This gear takes a servo motor's power to the hollow shaft that tilts a robot's wrist. Distances run rearward from the rear face of the shaft's ball bearing.

- Shaft: 30 mm, with a keyway for a low key 8 x 5 x 20, its middle at 17 mm.
- Bearing: 30 x 42 x 7. Its inner ring's face ends at 33.8 mm diameter; nothing else of it may be touched.
- A shim and circlip hold the gear from behind, at 32 mm.
- Motor pinion: module 2, 39 teeth, 20°, 87 mm from the shaft's axis, its teeth from 15 to 33 mm.
- Six screw heads, 10 mm in diameter and 6 mm high, stand round the bearing on a 57 mm circle and turn at another speed.
- Torque: 29 N m at peak, at up to 2440 rpm, both ways, with little lash.
- Runs in grease.
- 300 a year.

The centre distance leaves 48 mm of pitch radius, so the gear has 48 teeth. They are 16 mm wide, 1 mm less at each side than the pinion's, so small axial errors cost no contact. Peak tooth force is 29 / 0.048 = 600 N.

Constant reversal with little lash calls for hard, accurate flanks. I turn the blank from 16MnCr5, broach the keyway, hob the teeth, case-harden, then grind seats and flanks. Each tooth is thinned by only 0.04 mm.

A hub bridges the distance to the bearing. At 44 mm diameter it passes the screw heads with 1.5 mm to spare and keeps 5 mm of metal over the keyway. The last 2 mm step down to 33.6 mm, so that only the inner ring is touched. The keyway is 17 mm deep from the axis and so cuts right through that nose, which does no harm: the nose only carries end load. The bore runs the full 32 mm.

The part in CadQuery (millimetres):

```python
"""J5 gear. z runs forward along the shaft, and the bearing's rear face lies at z = 158, so a distance in the brief is 158 - z."""

import math
import cadquery as cq

EDGE = 0.5  # chamfer on turned corners
BACKLASH = 0.02

# DIN 6885 parallel key
shaft, key_width, in_hub = 30, 8, 2  # low form, for the tube shaft

# Spur gear: its teeth between two levels, on a turned blank
module, teeth, start, end = 2, 48, 126, 142
radius = module * teeth / 2
tip_diameter = module * (teeth + 2)
backlash = BACKLASH * module

hub_diameter, hub_end = 44, 156
nose_diameter, nose_end = 33.6, 158


def polar(radius, angle):
    return radius * math.cos(math.radians(angle)), radius * math.sin(math.radians(angle))


def half_tooth(r):
    """Half the angle that a 20 degree involute tooth covers at a radius."""
    base = radius * math.cos(math.radians(20))

    def involute(r):
        a = math.acos(min(1, base / r))
        return math.tan(a) - a

    return math.degrees((math.pi * module / 2 - backlash) / 2 / radius + involute(radius) - involute(r))


def tooth_gap():
    """The gap between two teeth, with its flanks and its floor."""
    angle = 180 / teeth
    root, tip = radius - 1.25 * module, radius + 1.02 * module
    foot = max(radius * math.cos(math.radians(20)), radius - 0.9 * module)
    middle = (foot + tip) / 2

    def half(r):
        return 180 / teeth - half_tooth(r)

    def at(r, side):
        return polar(r, angle + side * half(r))

    floor = max(half(foot) - math.degrees(0.16 * module / root), 0.1)
    return (
        cq.Workplane("XY", origin=(0, 0, start))
        .moveTo(*at(tip, -1))
        .threePointArc(at(middle, -1), at(foot, -1))
        .lineTo(*polar(root, angle - floor))
        .lineTo(*polar(root, angle + floor))
        .lineTo(*at(foot, 1))
        .threePointArc(at(middle, 1), at(tip, 1))
        .threePointArc(polar(tip, angle), at(tip, -1))
        .close()
        .extrude(end - start)
    )


# its short nose bears on the bearing's inner ring, and the keyway cuts right through it
blank = (
    cq.Workplane("XY", origin=(0, 0, start))
    .circle(tip_diameter / 2)
    .extrude(end - start)
    .faces(">Z").edges().chamfer(EDGE)
    .faces(">Z").workplane()
    .circle(hub_diameter / 2)
    .extrude(hub_end - end)
    .faces(">Z").edges().chamfer(EDGE)
    .faces(">Z").workplane()
    .circle(nose_diameter / 2)
    .extrude(nose_end - hub_end)
    .faces(">Z").workplane()
    .hole(shaft)
    .faces("<Z or >Z").edges().chamfer(EDGE)
)

gap = tooth_gap().val()
gaps = cq.Workplane("XY").polarArray(0, 0, 360, teeth).eachpoint(lambda loc: gap.moved(loc))

hub_keyway = cq.Workplane("XY", origin=(0, 0, start)).box(
    shaft / 2 + in_hub, key_width, nose_end - start, centered=(False, True, False)
)

result = blank.cut(gaps).cut(hub_keyway)
```
